We need a block to carry the cable connector on the back of a dial vacuum gauge, clear of the earthed steel case. Take the case floor and the connector's centre as datum; the centre lies 50.5 mm above the dial axis.

The connector base (EN 175301-803 form A) is 30 mm square and 4.5 mm thick. Its four M2.5 screws, on a 22 mm square, run through to the case. Behind it, solder lugs project 4 mm at 9 mm from the centre, at up to 380 V; keep them at least 4 mm from the case. The plug's gasket must land on the base. A cable grommet, with a flange 14 mm across and 2 mm high, sits 6.5 mm below the centre.

The floor is flat for 20 mm to each side and out to 68.5 mm from the dial axis. The base's outer face may stand 25 mm off it. Indoors and unheated sheds, -60 to +60 °C, IP40. 10,000 a year.

The block has to insulate, seat the connector and leave space for the wires. I mould it in PBT-GF30 V0, a flame-retardant insulator, since live lugs sit inside it.

The seat is 9 mm above the case, so the 4 mm lugs end 5 mm from earthed metal and 3 mm above the grommet's flange. The pocket is 4 mm deep for a 4.5 mm base. The base therefore stands 0.5 mm proud, and the plug's gasket meets it before the rim. The pocket is 30.4 mm wide at its mouth, 0.2 mm clear on each side, which suits IP40.

Below the seat the opening is a cross with arms 16 mm wide and 29 mm long. It passes the lugs and clears the grommet's flange by 1 mm, and it leaves solid corners under the four screws. The screw holes narrow from 3.8 to 3 mm, so their cores draw easily. The walls have 1° of draft, and the block is 33 mm square at its foot.

CAD program (build123d, mm):

```python
"""Connector block."""

from build123d import *

UP = (Align.CENTER, Align.CENTER, Align.MIN)
BLOCK_W = 33
BLOCK_H = 13
BLOCK_SEAT = 9
BASE_W = 30
BASE_PITCH = 22

with BuildPart() as block:
    with BuildSketch():
        RectangleRounded(BLOCK_W, BLOCK_W, 4)
    extrude(amount=BLOCK_H, taper=1)
    with BuildSketch(Plane.XY.offset(BLOCK_H)):
        RectangleRounded(BASE_W + 0.4, BASE_W + 0.4, 2.8)
    extrude(amount=BLOCK_SEAT - BLOCK_H, taper=1, mode=Mode.SUBTRACT)
    for turn in 0, 90:  # room for the wires
        with BuildSketch():
            RectangleRounded(BASE_W - 1, 16, 2, rotation=turn)
        extrude(amount=BLOCK_H, taper=1, mode=Mode.SUBTRACT)
    with GridLocations(BASE_PITCH, BASE_PITCH, 2, 2):
        Cone(3.8 / 2, 3 / 2, BLOCK_SEAT, align=UP, mode=Mode.SUBTRACT)

result = block.part
```
